Technicians fill a lunar orbiter's helium capsule through a valve beside the main tank. This line joins the two; two are needed a year.

Positions are in mm from the craft's axis and the deck's top face: x outward through the capsule's station, y along the capsule, z toward the deck.

- It starts in the capsule's coupling at (738, −455, −602) and leaves along +z.
- It ends in the valve at (512, −478, −455), travelling level and equally toward −x and −y.
- Each fitting takes 10 mm of 12 mm tube and seals with a ferrule.
- The tank's wall has a radius of 665 there, under a blanket up to 10 thick.
- The line holds 20 bar through launch at 6 g, and then in vacuum.

This is a short run with a sharp change of course: up out of one fitting, in toward the tank, then sideways into the other. Three bends of about 67°, 74° and 24° do it in one piece of tube.

A 30 mm centreline radius suits all three. After the first bend's share, 26 mm of straight tube remains at the capsule, 16 of it outside the coupling. The valve end keeps about 40 mm.

The corner nearest the tank sits at radius 702. That leaves about 30 mm between tube and wall, enough for the blanket with room over.

I choose 12 × 1 mm stainless 304, annealed, since ferrules need a round tube softer than themselves. Filling pressure is no burden: 2 MPa × 5/1 gives 10 MPa.

The model, in CadQuery:

```python
"""Near fill line."""

import math
import cadquery as cq

TANK_R = 515
MAIN_ARC = 150
CAPSULES = [(45, 0), (135, 0), (225, 125), (315, -125)]
CAPSULE_HALF = 312
CAPSULE_OUT = 738
BOSS_SIZE = 25
BOSS_PORT = 18
YOKE_TOP = -608
YOKE_T = 8
CAPSULE_Z = YOKE_TOP - YOKE_T - BOSS_SIZE / 2
PIPE_D, PIPE_WALL, PIPE_BEND, PIPE_SOCKET, UNION_HEIGHT = 12, 1, 30, 10, 24
POD_Z = -290
FOOT_T = 5
DOUBLER_T = 3
FOOT_LUG_Y = 45
DOUBLER_R, FOOT_LUG_HEIGHT = TANK_R + MAIN_ARC + DOUBLER_T, 17
FOOT_R = math.sqrt(DOUBLER_R ** 2 - FOOT_LUG_Y ** 2) + FOOT_LUG_HEIGHT
FILL_AT = 165
FILL_MOUTH = (0, 34, 12)
DOWN = (0, 0, -1)


def polar(radius, angle):
    return radius * math.cos(math.radians(angle)), radius * math.sin(math.radians(angle))


def point(at, *xyz):
    return (at * cq.Location(xyz)).toTuple()[0]


def rounded_path(points, radius):
    """Straights and arcs through points, with a radius at each inner one."""
    edges, start = [], points[0]
    for before, here, after in zip(points, points[1:], points[2:]):
        a, b = (before - here).normalized(), (after - here).normalized()
        half = a.getAngle(b) / 2
        enter, leave = (here + way * (radius / math.tan(half)) for way in (a, b))
        middle = here + (a + b).normalized() * (radius / math.sin(half) - radius)
        edges += [cq.Edge.makeLine(start, enter), cq.Edge.makeThreePointArc(enter, middle, leave)]
        start = leave
    return cq.Wire.assembleEdges(edges + [cq.Edge.makeLine(start, points[-1])])


FILL_SEAT = cq.Location(cq.Plane((FOOT_R + FOOT_T, 0, POD_Z - FILL_AT), DOWN, (1, 0, 0)))
UNION_SEAT = UNION_HEIGHT - PIPE_SOCKET
BOSS_PIPE_Z = CAPSULE_Z + BOSS_SIZE / 2 + UNION_SEAT


def fill_run(shift):
    """From a capsule's other boss to its fill valve on the next outrigger's foot."""
    s = shift - CAPSULE_HALF - BOSS_PORT
    mouth = cq.Location((0, 0, 0), (0, 0, 1), -CAPSULES[0][0]) * FILL_SEAT * cq.Location(FILL_MOUTH)
    return [
        (CAPSULE_OUT, s, BOSS_PIPE_Z),
        (CAPSULE_OUT, s, BOSS_PIPE_Z + 46),
        (*polar(702, -33), -485),
        point(mouth, 0, 36, 0),
        point(mouth, 0, -PIPE_SOCKET, 0),
    ]


def swept_tube(corners, outside, bore):
    points = [cq.Vector(*p) for p in corners]
    return (
        cq.Workplane(cq.Plane(origin=points[0], normal=points[1] - points[0]))
        .circle(outside / 2)
        .circle(bore / 2)
        .sweep(rounded_path(points, PIPE_BEND))
    )


result = swept_tube(fill_run(CAPSULES[3][1]), PIPE_D, PIPE_D - 2 * PIPE_WALL)
```
